Air has to pass between the battery bay of a survey drone and the outside, through the left flank of its nose, without stones or fingers getting in.

The flank already has three openings, centred 202 mm aft of the spinner tip and 129 mm above ground: one 45 long x 30 high, and a slit 3.2 x 33 at 28.5 mm to each side of it. The shell is curved. Its inner face lies about 73 mm from the centre plane at the front of this group and 80 mm at the rear. The battery and its straps reach 47 mm from the centre plane. The unit sits behind the openings and carries no load but the airstream. 300 a year.

One shallow box behind all three openings keeps the air together. It measures 66 x 39 mm outside, with 1.5 mm side walls, and its open face is cut to the shell's curve so that the rim bonds all round. The floor lies 67 mm from the centre plane, 20 mm clear of the battery straps.

Eleven upright vanes, 1 mm thick at 6 mm pitch, stand across the box and leave 5 mm gaps, too narrow for a finger. Ten outlets of 4 x 11.7 mm pierce the 1 mm floor, one in each gap between the vanes, about 470 mm² in all. They sit only in the middle third of the height.

The two slits need the last outlet at each end of the row. Each slit opens into the gap centred 27 mm from the middle of the box, and the vanes run from floor to shell, so no air crosses from one gap to the next. A row of eight outlets would end at 21 mm, one gap short, and leave both slits blind.

Curved rim, thin vanes and floor in one piece suit sintered nylon, which needs no supports between the vanes.

The part in CadQuery (millimetres):

```python
"""Left vent. A louvred duct behind the three openings in the side of the nose."""

import math
import cadquery as cq

SKIN_BOND = 0.18
HULL_WALL = 0.75
HULL_DRAFT = 1.5
NOSE_Y = 32
HULL = [  # y, half width, belly, back, fullness of the section (2 is an ellipse)
    (14, 15, 118, 148, 2), (NOSE_Y, 29, 104, 162, 2), (70, 48, 82, 185, 2.3), (130, 66, 65, 205, 2.85),
    (210, 79, 61, 216, 3.1), (320, 83, 63, 219, 3.1), (430, 82, 66, 217, 3.1), (540, 74, 72, 211, 3.05),
    (660, 58, 87, 201, 2.8), (780, 40, 108, 191, 2.4), (900, 28, 124, 185, 2.1), (1010, 19, 133, 178, 2),
    (1124, 10, 141, 165, 2)]
HULL_STATIONS = (14, 22, 32, 45, 61, 80, 103, 130, 163, 200, 240, *range(285, 1100, 50), 1124)
VENT_Y = 202
VENT_Z = 129
VENT_SLIT = (3.2, 33)
VENT_SLIT_PITCH = 57


def curve(points, ends=None):
    return cq.Edge.makeSpline(points, tangents=ends, parameters=list(range(len(points))), scale=False)


def hull_line(column):
    """One column of HULL as a curve over y, with y as its parameter."""
    return cq.Edge.makeSpline([cq.Vector(row[0], row[column], 0) for row in HULL],
                              parameters=[row[0] for row in HULL])


HULL_LINES = [hull_line(column) for column in range(1, 5)]


def hull_row(y, inset=0.0):
    """Half width, belly, back and fullness at y, inset under the outer skin."""
    width, belly, back, fullness = (line.positionAt(y, mode="parameter").y for line in HULL_LINES)
    a, b, c = (inset / line.tangentAt(y, mode="parameter").x for line in HULL_LINES[:3])
    return width - a, belly + b, back - c, max(fullness, 2)


def hull_flank(y, inset, side=1):
    """One side of the section at y, from the back round to the belly."""
    width, belly, back, n = hull_row(y, inset)
    lean, high, points = math.tan(math.radians(HULL_DRAFT)), (back - belly) / 2, []
    for k in range(17):
        across, up = abs(math.sin(k * math.pi / 16)), math.cos(k * math.pi / 16)
        reach = (across ** n + abs(up) ** n) ** (-1 / n)
        x = width * reach * across
        points.append(cq.Vector(side * x, y, belly + high + (high - lean * x) * reach * up))
    step = width * math.pi / 16
    return curve(points, [cq.Vector(side, 0, -lean) * step, cq.Vector(-side, 0, -lean) * step])


def hull_section(y, inset):
    return cq.Wire.assembleEdges([hull_flank(y, inset, 1), hull_flank(y, inset, -1)])


def hull(inset=0.0):
    """The whole pod without the fin."""
    return cq.Solid.makeLoft([hull_section(y, inset) for y in HULL_STATIONS])


floor, long, high = 67, VENT_SLIT_PITCH + VENT_SLIT[0] + 2, VENT_SLIT[1] + 2
side = cq.Plane.named("YZ", origin=(floor, VENT_Y, VENT_Z))

vanes = (
    cq.Workplane(side).workplane(offset=1)
    .rarray(6, 1, 11, 1).rect(1, high + 1).extrude(25)
)
duct = (
    cq.Workplane(side).workplane(offset=1)
    .rect(long + 1, high + 1).extrude(25)
    .cut(vanes)
)
# outlets to the battery bay, one in each gap between the vanes
outlets = cq.Workplane(side).rarray(6, 1, 10, 1).rect(4, high / 3).extrude(2)

result = (
    cq.Workplane(side)
    .rect(long + 4, high + 4).extrude(25)
    .edges("|X").fillet(3)
    .cut(duct)
    .cut(outlets)
    .intersect(cq.Workplane(obj=hull(HULL_WALL + SKIN_BOND)))
)
```
